- Axle for the idler roller of a small table-top treadmill. It must go in and come out by hand, without a press.
- Datum: the middle between two bearings of 3 mm bore, 4 mm wide, whose facing sides lie at -22 and 22 mm.
- The bearing at the - end sits in a blind seat, so nothing can support its inner ring from behind. On the axis there are 3 mm of free depth beyond it.
- Beyond the other bearing a 10 mm bore runs 6 mm out to open air.
- The inner rings are 5.2 mm across outside; the outer rings stand still.
- An M3 set screw in the roller grips the axle near its middle.
- The belt loads it with 3 N, at times 4 N.
- Indoors, one a year.

Since the blind bearing cannot be backed up, any press fit would push it out of its seat or load its balls. So the axle is a sliding fit: 2.98 mm in a 3 mm bore. That calls for a ground surface, and a bar this slender would bend away from a turning tool. It is plunge-ground from stainless steel 303, which needs no coating that would upset the fit.

Strength is no issue. Even 4 N at mid-span gives 4 x 48 / 4 = 48 N mm, under 20 MPa in the full round.

The axle is 55 mm long. Its last 2.5 mm stay thicker, at 3.9 mm, as a head. This stops on the far bearing's inner ring, and at 3.9 mm it cannot touch the outer one. The other end then stands 0.5 mm past the blind bearing. The head lies 3.5 mm inside the bore's mouth, where thin pliers can draw it out. Chamfers of 0.4 mm lead the axle into the bearings.

The set screw bears on a flat 0.5 mm deep and 5 mm long, its middle 26.5 mm from the plain end. On the round bar the screw can raise a burr, and with only 0.02 mm of play this can jam in the far bearing when the axle is drawn out. The flat is 2.2 mm wide, so the screw's 2 mm tip lands wholly on it and its burr stays below the round. The flat's own edges pass through the bearing too, so they are stoned smooth. Before the screw is tightened, the axle is turned by its head until the flat faces it. Even a round bar of the 2.48 mm left there would see only 32 MPa from the 48 N mm.

The part in CadQuery (millimetres):

```python
"""Idler axle. z runs from its plain end, at -26.5 mm from the brief's datum, to its head at the + end."""

import cadquery as cq

BEARING_BORE = 3
AXLE_D = BEARING_BORE - 0.02
AXLE_CHAMFER = 0.4
IDLER_AXLE_L = 55
IDLER_HEAD_D, IDLER_HEAD_L = 3.9, 2.5  # the idler axle stops on its far bearing, and is drawn out by this head
FLAT_AT, FLAT_L, FLAT_DEPTH = 26.5, 5, 0.5  # keeps the set screw's burr below the round; its edges are stoned smooth

head = cq.Workplane("XY", origin=(0, 0, IDLER_AXLE_L - IDLER_HEAD_L)).circle(IDLER_HEAD_D / 2).extrude(IDLER_HEAD_L)

# flat for the set screw
flat = cq.Workplane("XY", origin=(-AXLE_D / 2, 0, FLAT_AT)).box(2 * FLAT_DEPTH, AXLE_D, FLAT_L)

axle = (
    cq.Workplane("XY")
    .circle(AXLE_D / 2)
    .extrude(IDLER_AXLE_L)
    .union(head)
    .faces("<Z or >Z")
    .edges()
    .chamfer(AXLE_CHAMFER)
    .cut(flat)
)

result = axle
```
